Two plastic flaps on a tape tool, the reel lid and the channel cover, swing on two of these each, which makes 240,000 a year. Each pin joins a pair of PP knuckles 4.4 mm across and 6 mm long, 0.3 mm apart: the fixed one has a 1.98 mm bore and the flap's one a 2.25 mm bore. It goes in from the fixed knuckle's side, must not work out in dust and dew, and carries only the few newtons of a thumb opening the flap.

The bores set the diameter: 2 mm presses into the fixed knuckle and leaves the flap 0.25 mm of play. With so little load any wire would do, so the volume decides, and cold heading C10C wire makes the pin with hardly any scrap. It is nickel plated against the dew.

The shank is 12 mm long. It fills the fixed knuckle, crosses the gap and ends 0.3 mm short of the flap's outer face, so nothing sticks out. A head of 3.4 x 0.8 mm stops it at the fixed knuckle and stays within that knuckle's 4.4 mm outline. The part that sits in the fixed knuckle is knurled after heading to hold it in the PP; its shape is drawn plain.

The model, in FreeCAD:

```python
"""Hinge pin."""

import FreeCAD as App
import Part
from FreeCAD import Vector

KNUCKLE_L = 6
HINGE_D = 2
HINGE_HEAD = (3.4, 0.8)

head = Part.makeCylinder(HINGE_HEAD[0] / 2, HINGE_HEAD[1])
shank = Part.makeCylinder(HINGE_D / 2, 2 * KNUCKLE_L, Vector(0, 0, -2 * KNUCKLE_L))
pin = head.fuse(shank).removeSplitter()

result = pin
Part.show(result)
```
